The housing of a robot tool changer, 1,000 a year. Depths run from its mating face, angles from the large bush.
- Boss: 17 mm, pressed from behind; flange at 5 mm.
- Piston: 24 mm, running from 6.5 to 18 mm.
- Cover: at 17 mm; dish 31 H7, 1.6 mm deep; O-ring 32 x 1.
- 40 mm circle: four M3 x 25 at 45°, heads sunk; M2 screws at -25°, 155°; 3 mm dowels at 0°, 180°.
- Bushes, 4 mm long, of which the inner 0.6 mm is a nose 0.3 mm smaller in diameter, 554 N sideways each: 7.5 mm at radius 16, 0°; 5 mm at radius 16.5, 192°.
- Six air bushings: 6.2 mm, 4.5 mm deep, on a 31.5 mm circle, at 90°, 270° and 25° either side.
- M5 side fittings, 7 mm gaskets, 8 bar: lock 25°, unlock -25°, one per bushing.
- Module at 180°: pad 17 mm wide, flat at radius 23; two M3, 11 mm apart, at depth 7 mm.
- Daily alcohol wipes.

Alcohol wipes and many small threads suit stainless 303, which cuts freely and needs only passivating. The body is turned from bar, then indexed on the mill for the flat and the eight ports.

The cover seats at 17 mm but the piston runs to 18 mm, so a spigot carries the cylinder on to 18.2 mm. At 30.98 mm across, it also centres the cover.

Each port has a 7.5 mm spot face for its gasket. The unlock port sits 4.5 mm deep and reaches the front of the cylinder through a 1.5 mm drilling. The lock port, 9 mm deep, is level with the piston's travel. Its air turns back through a 1.5 mm drilling in the spigot wall, with about 1 mm of metal on either side.

The air bushings get plain 5.8 mm pockets, 0.4 mm tight, so they grip without a retainer. The bush seats are blind and 4.1 mm deep, which sinks the bushes 0.1 mm below the face. The 554 N presses on the smaller seat with less than 40 MPa.

CAD program (FreeCAD, mm):

```python
"""Body."""

import math
import FreeCAD as App
import Part
from FreeCAD import Vector

EDGE = 0.2  # edge break
LEAD = 0.3  # lead-in of seats and spigots
SEAL_LEAD, SEAL_LEAD_ANGLE = 0.6, 25  # lead-in that an O-ring passes
DRILL_POINT = 140
PITCH = {2: 0.4, 3: 0.5, 5: 0.8}  # ISO 261 coarse threads
REAM_STOCK, REAM_SHORT = 0.2, 0.5  # a reamer takes this much, and stops this short of the floor
PILOT_PLAY = 0.02  # least play of the centring spigot, off the shaft
BODY_D, BODY_L = 49, 17
RIM_L = 14  # length of the full diameter
NECK_D = 46
PAD_R, PAD_W, REBATE_R = 23, 17, 20.5  # pad for a signal module, between two rebates
MODULE_M, MODULE_SPAN, MODULE_Z = 3, 11, -7  # the module's two screws
MODULE_THREAD_L, MODULE_DRILL_L = 4.5, 6.5
BOLT_CIRCLE, BOLT_COUNT, BOLT_ANGLE = 40, 4, 45  # four ISO 4762 M3 x 25 to the wrist adapter
BOLT_CBORE_D = 6.5
BOLT_HOLE_D, BOLT_CBORE_L = 3.4, 4  # ISO 273 medium clearance
CYLINDER_D = 24
FRONT_WALL = 5
SEAT_D = 17  # seat of the boss
DISH_D = 31  # the cover's dish, which the body's spigot centres
SPIGOT_D, SPIGOT_L = DISH_D - PILOT_PLAY, 1.2  # carries the cylinder on into the cover
SPIGOT_Z = -BODY_L - SPIGOT_L  # its end
PORT_M, PORT_THREAD_L, PORT_MOUTH_D = 5, 6.5, 5.4
SPOT_D, SPOT_L = 7.5, 0.5
PORT_Z, UNLOCK_Z = -9, -4.5
LINE_STEP = 25
LINE_ANGLES = [side + k * LINE_STEP for side in (90, 270) for k in (-1, 0, 1)]
LOCK_ANGLE, UNLOCK_ANGLE = LINE_STEP, -LINE_STEP
LINE_DRILL_L, LOCK_DRILL_L, UNLOCK_DRILL_L = 9, 10, 8  # tap drill, below the spot face
LINE_D = 2.5  # drilling under each bushing
FEED_D, FEED_R = 1.5, 13.75  # drillings to the cylinder
SPOT_R = BODY_D / 2 - SPOT_L
UNLOCK_FEED_L = SPOT_R - CYLINDER_D / 2 + FEED_D  # it ends as a half-round channel in the cylinder's floor
PORTS = [  # angle, height, depth of the tap drill, and whether that has a point
    (LOCK_ANGLE, PORT_Z, LOCK_DRILL_L, True),
    (UNLOCK_ANGLE, UNLOCK_Z, UNLOCK_DRILL_L, False),
    *[(angle, PORT_Z, LINE_DRILL_L, True) for angle in LINE_ANGLES],
]
LINE_CIRCLE = 31.5
POCKET_D, POCKET_L = 5.8, 4.5
BUSH_D = 7.5
BUSH_R = 16
BUSH_ANGLE = 0
SMALL_BUSH_D, SMALL_BUSH_R, SMALL_BUSH_ANGLE = 5, 16.5, 192
BUSH_L = 4
BUSH_SINK = 0.1  # both lie this far under the mating face
BUSH_SEAT_L = BUSH_L + BUSH_SINK
BUSH_SEATS = [(BUSH_R, BUSH_ANGLE, BUSH_D), (SMALL_BUSH_R, SMALL_BUSH_ANGLE, SMALL_BUSH_D)]
COVER_RING = (32, 1)
COVER_GROOVE_D, COVER_GROOVE_W, COVER_GROOVE_L = sum(COVER_RING), 1.5, 0.75  # in the body's rear face, round the spigot
COVER_SCREW_M = 2
COVER_THREAD_L, COVER_DRILL_L = 4.5, 6
COVER_SCREW_ANGLES = [UNLOCK_ANGLE, UNLOCK_ANGLE + 180]
DOWEL_D = 3
DOWEL_DEPTH = 6
DOWEL_SEAT_D = DOWEL_D - 0.02  # undersize reamer for a drive fit
DOWEL_DRILL_D, DOWEL_DRILL_L = DOWEL_D - REAM_STOCK, 7.5
COVER_DOWEL_ANGLE = 0
WRIST_DOWEL_ANGLE = 180
DOWEL_ANGLES = [COVER_DOWEL_ANGLE, WRIST_DOWEL_ANGLE]


def tan(angle):
    return math.tan(math.radians(angle))


def on_circle(r, angle, z=0):
    return Vector(r * math.cos(math.radians(angle)), r * math.sin(math.radians(angle)), z)


def front(r, angle):
    """A placement at radius r on the mating face."""
    return App.Placement(on_circle(r, angle), App.Rotation())


def radial(r, angle, z):
    """A placement at radius r that looks outward."""
    turn = App.Rotation(Vector(0, 0, 1), on_circle(1, angle - 90), on_circle(1, angle), "ZXY")
    return App.Placement(on_circle(r, angle, z), turn)


def rear(r, angle, z):
    """A placement at radius r that looks to the wrist."""
    return App.Placement(on_circle(r, angle, z), App.Rotation(Vector(1, 0, 0), 180))


def tap_drill(m):
    return m - PITCH[m]


def point_length(d):
    return d / 2 / tan(DRILL_POINT / 2)


def turned(points):
    """A round piece, from the (radius, height) corners of half its section."""
    corners = [Vector(r, 0, z) for r, z in points]
    section = Part.Face(Part.makePolygon(corners + corners[:1]))
    return section.revolve(Vector(0, 0, 0), Vector(0, 0, 1), 360)


def hole(part, places, *steps, mouth=None, point=True):
    """Sinks a stepped hole at each place. steps: (diameter, depth), widest first; mouth: diameter of its 90 degree countersink."""
    corners, top = [(0, 0)], 0
    if mouth:
        corners.append((mouth / 2, 0))
        top = (mouth - steps[0][0]) / 2
    for d, depth in steps:
        corners += [(d / 2, -top), (d / 2, -depth)]
        top = depth
    corners.append((0, -top - point * point_length(steps[-1][0])))
    cutter = turned(corners)
    return part.cut([cutter.transformed(place.toMatrix()) for place in places])


ramp = SEAL_LEAD * tan(SEAL_LEAD_ANGLE)
body = turned([
    (0, 0), (BODY_D / 2 - EDGE, 0), (BODY_D / 2, -EDGE),
    (BODY_D / 2, EDGE - RIM_L), (BODY_D / 2 - EDGE, -RIM_L),
    (NECK_D / 2, -RIM_L), (NECK_D / 2, EDGE - BODY_L), (NECK_D / 2 - EDGE, -BODY_L),
    (SPIGOT_D / 2, -BODY_L), (SPIGOT_D / 2, SPIGOT_Z + LEAD), (SPIGOT_D / 2 - LEAD, SPIGOT_Z), (0, SPIGOT_Z),
])

# Boss seat and cylinder, each with a lead-in from the rear
body = body.cut(turned([
    (0, 0), (SEAT_D / 2, 0), (SEAT_D / 2, LEAD - FRONT_WALL), (SEAT_D / 2 + LEAD, -FRONT_WALL),
    (CYLINDER_D / 2, -FRONT_WALL), (CYLINDER_D / 2, SPIGOT_Z + SEAL_LEAD), (CYLINDER_D / 2 + ramp, SPIGOT_Z), (0, SPIGOT_Z),
]))

# Module pad
outline = [
    Vector(-PAD_R, -PAD_W / 2, 0), Vector(-PAD_R, PAD_W / 2, 0),
    Vector(-REBATE_R, PAD_W / 2, 0), Vector(-REBATE_R, BODY_D, 0),
    Vector(-BODY_D, BODY_D, 0), Vector(-BODY_D, -BODY_D, 0),
    Vector(-REBATE_R, -BODY_D, 0), Vector(-REBATE_R, -PAD_W / 2, 0),
]
body = body.cut(Part.Face(Part.makePolygon(outline + outline[:1])).extrude(Vector(0, 0, -BODY_L)))
pad = radial(PAD_R, 180, MODULE_Z)
modules = [App.Placement(Vector(0, side * MODULE_SPAN / 2, 0), App.Rotation()) * pad for side in (1, -1)]
body = hole(body, modules, (MODULE_M, MODULE_THREAD_L), (tap_drill(MODULE_M), MODULE_DRILL_L), mouth=MODULE_M + 2 * EDGE)

# Mating face: mounting holes, bushing pockets, bush seats
bolts = [front(BOLT_CIRCLE / 2, BOLT_ANGLE + k * 360 / BOLT_COUNT) for k in range(BOLT_COUNT)]
body = hole(body, bolts, (BOLT_CBORE_D, BOLT_CBORE_L), (BOLT_HOLE_D, BODY_L), mouth=BOLT_CBORE_D + 2 * EDGE, point=False)
lines = [front(LINE_CIRCLE / 2, angle) for angle in LINE_ANGLES]
body = hole(body, lines, (POCKET_D, POCKET_L), (LINE_D, -PORT_Z), mouth=POCKET_D + 2 * EDGE)
for r, angle, d in BUSH_SEATS:
    body = hole(body, [front(r, angle)], (d, BUSH_SEAT_L - REAM_SHORT), (d - REAM_STOCK, BUSH_SEAT_L), mouth=d + 2 * BUSH_SINK, point=False)

# Eight ports in spot faces
for angle, z, depth, point in PORTS:
    body = body.cut(Part.makeCylinder(SPOT_D / 2, 2 * SPOT_L, on_circle(SPOT_R, angle, z), on_circle(1, angle)))
    body = hole(body, [radial(SPOT_R, angle, z)], (PORT_M, PORT_THREAD_L), (tap_drill(PORT_M), depth), mouth=PORT_MOUTH_D, point=point)

# Unlock air goes straight into the cylinder; lock air turns back into the cover's dish
body = hole(body, [radial(SPOT_R, UNLOCK_ANGLE, -FRONT_WALL)], (FEED_D, UNLOCK_FEED_L))
body = hole(body, [rear(FEED_R, LOCK_ANGLE, SPIGOT_Z)], (FEED_D, PORT_Z - SPIGOT_Z))

# Rear face: groove of the cover's O-ring, cover screws and dowels
groove = Part.makeCylinder((COVER_GROOVE_D + COVER_GROOVE_W) / 2, COVER_GROOVE_L, Vector(0, 0, -BODY_L))
groove = groove.cut(Part.makeCylinder((COVER_GROOVE_D - COVER_GROOVE_W) / 2, COVER_GROOVE_L, Vector(0, 0, -BODY_L)))
body = body.cut(groove)
screws = [rear(BOLT_CIRCLE / 2, angle, -BODY_L) for angle in COVER_SCREW_ANGLES]
body = hole(body, screws, (COVER_SCREW_M, COVER_THREAD_L), (tap_drill(COVER_SCREW_M), COVER_DRILL_L), mouth=COVER_SCREW_M + 2 * EDGE)
dowels = [rear(BOLT_CIRCLE / 2, angle, -BODY_L) for angle in DOWEL_ANGLES]
body = hole(body, dowels, (DOWEL_SEAT_D, DOWEL_DEPTH), (DOWEL_DRILL_D, DOWEL_DRILL_L), mouth=DOWEL_D + 2 * LEAD)

result = body.removeSplitter()
Part.show(result)
```
